The shaft carries the rotor of a 220 kVA alternator. It has one bearing; its front end is carried by the engine's flywheel through thin steel discs. Positions run backward from the alternator's front face.

- Discs: bore 90 mm, from −25 to −21.
- Coupling hub and fan: bore 100 mm, the hub from −21 to 56 and the fan from there to 125, sharing a key 28 × 16 × 125 mm centred at 52.
- Pole core: bore 110 mm, from 390 to 770, slid on from the rear; about 230 kg with its coils.
- Ball bearing 6314: bore 70 mm, from 1,005 to 1,040.
- Exciter armature: bore 65 mm, from 1,095 to 1,145.
- Rectifier disc: bore 50 mm, from 1,180 to 1,192.
- Two insulated 6 mm² leads run from the rectifier to the pole coils, past the bearing.
- 1,240 N m at 1,500 rpm; air gap 1.5 mm.
- 40 a year.

Stiffness governs, not strength. With 2.3 kN in the middle of a span of about 1,040 mm, a 110 mm shaft sags about 0.04 mm, little against the 1.5 mm air gap. The torque gives only 16 × 1,240,000 / (π × 100³) = 6 MPa. So plain C45 will do, turned from bar and ground on its seats.

The diameters fall from a 120 mm collar toward both ends, so each piece slides on from its own side. The core stops against the collar at 390, and the bearing against an 84 mm shoulder. Seats for hub, core, armature and rectifier are 0.08 mm oversize for a shrink fit. The key also carries the torque: 24.8 kN on its flank in the shaft, 7.6 × 52 mm within the hub, is about 63 MPa.

The leads need a way under the bearing. A 22 mm hole runs in from the rear end to 915, and a slanting 20 mm hole meets it from the surface between core and bearing.

CAD program (CadQuery, mm):

```python
"""Rotor shaft."""

import cadquery as cq

TIGHT = 0.03
SHRUNK = 0.08
DISC_IN = 25.4
DISC_T = 1.5
DISCS = 3
FRAME_X0 = 410
FRAME_X1 = 750
FRAME_MID = (FRAME_X0 + FRAME_X1) / 2
CORE_L = 380
ROTOR_SEAT_D = 110
HUB_SEAT_D = 100
TAIL_SEAT_D = 65
HUB_X, BEARING_X, EXCITER_X, EXCITER_L, RECTIFIER_X = DISCS * DISC_T - DISC_IN, 1005, 1095, 50, 1180


def stepped(start, *steps):
    """Profile of a shaft from (diameter, where that step ends)."""
    profile = [(start, 0)]
    for d, end in steps:
        profile += [(profile[-1][0], d / 2), (end, d / 2)]
    return profile + [(steps[-1][1], 0)]


HUB_KEY_W, HUB_KEY_H, HUB_KEY_L = 28, 16, 125  # DIN 6885 A
HUB_KEY_X = 52
FAN_HUB_END = 125
PILOT_D = 90  # the shaft's end centres in the discs
SHAFT_START = -DISC_IN - 6
SHAFT_END = RECTIFIER_X + 14
JOURNAL_SEAT_D = 70.02
RECTIFIER_SEAT_D = 50
ROTOR_PROFILE = stepped(
    SHAFT_START,
    (PILOT_D - TIGHT, HUB_X + 1),
    (HUB_SEAT_D + SHRUNK, FAN_HUB_END),
    (120, FRAME_MID - CORE_L / 2),
    (ROTOR_SEAT_D + SHRUNK, FRAME_MID + CORE_L / 2),
    (84, BEARING_X),
    (JOURNAL_SEAT_D, BEARING_X + 35),
    (69, EXCITER_X),
    (TAIL_SEAT_D + SHRUNK, EXCITER_X + EXCITER_L),
    (60, RECTIFIER_X),
    (RECTIFIER_SEAT_D + SHRUNK, SHAFT_END),
)

# chamfered outside edges: (x, diameter)
EASED = [
    (SHAFT_START, PILOT_D - TIGHT),
    (HUB_X + 1, HUB_SEAT_D + SHRUNK),
    (FAN_HUB_END, 120),
    (FRAME_MID - CORE_L / 2, 120),
    (FRAME_MID + CORE_L / 2, ROTOR_SEAT_D + SHRUNK),
    (BEARING_X, 84),
    (EXCITER_X + EXCITER_L, TAIL_SEAT_D + SHRUNK),
    (RECTIFIER_X, 60),
    (SHAFT_END, RECTIFIER_SEAT_D + SHRUNK),
]


def is_eased(edge):
    return any(abs(edge.Center().x - x) < 0.01 and abs(edge.radius() - d / 2) < 0.01 for x, d in EASED)


shaft = (
    cq.Workplane("XY")
    .polyline(ROTOR_PROFILE)
    .close()
    .revolve(360, (0, 0, 0), (1, 0, 0))
    .edges("%CIRCLE")
    .filter(is_eased)
    .chamfer(1)
)

# the hub key's pocket on top
key_floor = HUB_SEAT_D / 2 - 0.6 * HUB_KEY_H
key_seat = (
    cq.Workplane("XY", origin=(HUB_KEY_X, 0, key_floor))
    .slot2D(HUB_KEY_L, HUB_KEY_W)
    .extrude(HUB_SEAT_D / 2 + 1 - key_floor)
)

# for the field's leads, under the bearing
LEAD_BORE_D = 22
LEAD_BORE_END = 915
lead_bore = (
    cq.Workplane("XY")
    .moveTo(LEAD_BORE_END - 6.6, 0)  # the drill's point
    .lineTo(LEAD_BORE_END, LEAD_BORE_D / 2)
    .lineTo(SHAFT_END, LEAD_BORE_D / 2)
    .lineTo(SHAFT_END, 0)
    .close()
    .revolve(360, (0, 0, 0), (1, 0, 0))
)

LEAD_EXIT_D = 20
exit_start, exit_end = cq.Vector(860, 45, 45), cq.Vector(930, 0, 0)
exit_way = exit_end - exit_start
lead_exit = (
    cq.Workplane(cq.Plane(origin=exit_start, normal=exit_way))
    .circle(LEAD_EXIT_D / 2)
    .extrude(exit_way.Length)
)

result = shaft.cut(key_seat).cut(lead_bore).cut(lead_exit)
```
